At the top of each lifting column a toothed belt turns back down over a wheel. Design that wheel.

The belt is HTD 14M, 100 mm wide, with its teeth inward. The driving pulley below has 32 teeth, and both strands must hang parallel. The wheel turns on two 40 x 80 x 23 mm ball bearings on a standing axle, whose shoulders are 70 mm apart. Two ready-made side flanges, 156 mm outside, 120 mm bore and 4 mm thick, are to be pressed on. The forks that hold the axle leave 126 mm between them.

Both strands together pull 39 kN at the drive's limit. The wheel turns about one and a third turns each way per stroke, at up to 80 rpm. Fifty a year.

Parallel strands need the same diameter as the driving pulley, and the belt's teeth face the wheel. So it gets 32 grooves on 139.8 mm as well.

It is turned from C45. The grooves are milled, 6.3 mm deep, with a 4.85 mm root radius, flanks that open by 7° and tips rounded to 1.5 mm. Open flanks let a ball cutter reach them, which suits fifty a year without a special hob.

The toothed face is 108 mm wide, 4 mm more than the belt on each side. A 4 mm spigot at each end, 0.08 mm over size, takes a flange. The overall 116 mm leaves 5 mm to each fork.

The outer bearing rings turn under a standing load, so they need a press fit: the seats are ground 0.02 mm under 80 mm. Each is 23 mm deep against a shoulder, 70 mm apart like the axle's. About 24 mm of steel remains between groove and bearing.

CAD program (CadQuery, mm):

```python
"""Lift idler."""

import math
import cadquery as cq

TEETH = 32
PULLEY_D, GROOVE_DEPTH, GROOVE_R, GROOVE_FLANK, TIP_R = 139.8, 6.3, 4.85, 7, 1.5  # ISO 13050 H14M
LIFT_PULLEY_W = 108
FLANGE_BORE = 120
FLANGE_T = 4
FLANGE_PRESS = 0.08
LEAD_IN = 1
IDLER_BEARING = (40, 80, 23)  # 4208
BORE_PRESS = 0.02


def turned(profile):
    """Revolves (radius, z) points about Z."""
    return cq.Workplane("XZ").polyline(profile).close().revolve(360, (0, 0, 0), (0, 1, 0))


def pulley_outside(width, d=PULLEY_D):
    """The upper half of a pulley's outside, with the spigot for its flange."""
    r, end = (FLANGE_BORE + FLANGE_PRESS) / 2, width / 2 + FLANGE_T
    return [(d / 2, width / 2), (r, width / 2), (r, end - 0.5), (r - 0.5, end)]


def idler_inside(width):
    r, end = (IDLER_BEARING[1] - BORE_PRESS) / 2, width / 2 + FLANGE_T
    return [(r - 4, end - IDLER_BEARING[2]), (r, end - IDLER_BEARING[2]), (r, end - LEAD_IN), (r + LEAD_IN, end)]


GROOVE_CENTRE = PULLEY_D / 2 - GROOVE_DEPTH + GROOVE_R


def toothed_rim(width):
    """Each groove has a round root, flanks that open outward, and rounded tips; ball-milled in place of hobbing"""
    c, s = math.cos(math.radians(GROOVE_FLANK)), math.sin(math.radians(GROOVE_FLANK))
    root = (-GROOVE_R * s, GROOVE_R * c)
    mouth = (root[0] + GROOVE_R * c, root[1] + GROOVE_R * s)
    groove = (
        cq.Workplane("XY")
        .moveTo(root[0], -root[1])
        .lineTo(mouth[0], -mouth[1])
        .lineTo(*mouth)
        .lineTo(*root)
        .threePointArc((-GROOVE_R, 0), (root[0], -root[1]))
        .close()
        .extrude(width / 2 + 1, both=True)
        .val()
    )
    grooves = (
        cq.Workplane("XY")
        .polarArray(GROOVE_CENTRE, 0, 360, TEETH)
        .eachpoint(lambda loc: groove.moved(loc))
    )
    return (
        cq.Workplane("XY")
        .circle(PULLEY_D / 2)
        .circle(FLANGE_BORE / 2 - 1)
        .extrude(width / 2, both=True)
        .cut(grooves)
        .edges("|Z")
        .filter(lambda e: math.hypot(e.Center().x, e.Center().y) > PULLEY_D / 2 - 0.01)
        .fillet(TIP_R)
    )


def pulley(width, inside):
    half = inside + pulley_outside(width, PULLEY_D - 2 * GROOVE_DEPTH - 2)[::-1]
    return turned(half + [(r, -z) for r, z in half[::-1]]).union(toothed_rim(width))


result = pulley(LIFT_PULLEY_W, idler_inside(LIFT_PULLEY_W))
```
